Background: half of a hinge on the side edge of a satellite's folding solar panel. Datum: the pin's axis; x along the panel, y square to it, z outward from its edge (mm).

Requirements:
- The panel's edge is at z = 0 and its middle plane at y = -25; it is 22 thick. Fitted bolts of 6, with 16 under the head, stand at x = 40 and 72.
- The pin, 18.05 thick, is held fast from z = 53 to 73. Its bearing in the other leaf is at z = 4.
- Between them sits a spring of radius 14. One leg, 28 long, needs a rest at y = -14.
- Open, the leaves meet at x = 0.
- A latch catch with a shank of 7 × 10 enters from the -y side at x = 16, z = 11. Its strap rises past the panel's lower face, at y = -36, and needs 1.5 of room above it.
- Latched moment: 81 Nm, or 2.75 kN on the pin.
- 80 a year.

The pin is loaded 59 from the middle of its seat, so the eye takes 2.75 kN × 59 = 162 Nm. Over 20 of length that presses the bore's ends with about 143 MPa. In a wall of 3 this means some 430 MPa of hoop stress, and the press fit adds about 250. Grade 2 titanium would yield at 275; grade 5 holds 830. The sum is rough, so a load test must confirm it.

The leaf is milled from a block on two sides. The foot is 16 thick and 85 long, with two reamed bolt holes. An arm 30 wide runs outward under the spring and carries the eye, of radius 12. Its top at y = -14 is the rest for the spring's leg, and a 3 chamfer keeps its corner 0.3 off the coils.

The underside stops 1.5 above the panel's face for the strap. The catch's blind hole is reamed 11 deep.

The model, in CadQuery:

```python
"""Outer leaf."""

import math
import cadquery as cq


def sin(angle):
    return math.sin(math.radians(angle))


def cos(angle):
    return math.cos(math.radians(angle))


FITTED_D = 6
PANEL_T = 22
STACK = 50  # pitch of the folded panels
LEAF_LENGTH, LEAF_T, LEAF_BOLTS = 85, 16, (40, 72)
LEAF_TOP, LEAF_BOTTOM = -STACK / 2 + PANEL_T / 2, -STACK / 2 - PANEL_T / 2
EYE_R = 12
PIN_SEAT = 18
OUTER_EYE, OUTER_STEP, OUTER_BOTTOM = (53, 73), 30, LEAF_BOTTOM + 1.5
OUTER_FOOT = [(0, LEAF_TOP - 3), (0, -30), (9, OUTER_BOTTOM), (LEAF_LENGTH, OUTER_BOTTOM), (LEAF_LENGTH, LEAF_TOP), (3, LEAF_TOP)]
LATCH_Z = 11
STRIKE_X = 16
STRIKE_SHANK = (7, 10)


def strike_hole():
    """A blind reamed hole has the drill's point below it."""
    d, depth = STRIKE_SHANK[0], STRIKE_SHANK[1] + 1
    return (
        cq.Workplane("XY", origin=(STRIKE_X, OUTER_BOTTOM, LATCH_Z))
        .polyline([(0, -2), (d / 2, -2), (d / 2, depth), (0, depth + 0.3 * d)])
        .close()
        .revolve(360, (0, 0), (0, 1))
    )


def outer_eye():
    left, right = (EYE_R * cos(203.58), EYE_R * sin(203.58)), (EYE_R * cos(43.73), EYE_R * sin(43.73))
    return (
        cq.Workplane("XY", origin=(0, 0, OUTER_EYE[0]))
        .moveTo(*left)
        .polyline([*OUTER_FOOT[1:3], (OUTER_STEP, OUTER_BOTTOM), (OUTER_STEP, LEAF_TOP), right], includeCurrent=True)
        .threePointArc((0, EYE_R), left)
        .close()
        .moveTo(0, 0)
        .circle(PIN_SEAT / 2)
        .extrude(OUTER_EYE[1] - OUTER_EYE[0])
    )


step = (
    cq.Workplane("XY", origin=(OUTER_STEP + 50, 0, LEAF_T))
    .rect(100, 100)
    .extrude(OUTER_EYE[1] - LEAF_T)
)
bolt_holes = (
    cq.Workplane("XY")
    .pushPoints([(s, -STACK / 2) for s in LEAF_BOLTS])
    .circle(FITTED_D / 2)
    .extrude(LEAF_T)
)

result = (
    cq.Workplane("XY")
    .polyline(OUTER_FOOT)
    .close()
    .extrude(OUTER_EYE[0])
    .cut(step)
    .union(outer_eye())
    .cut(bolt_holes)
    .cut(strike_hole())
)
```
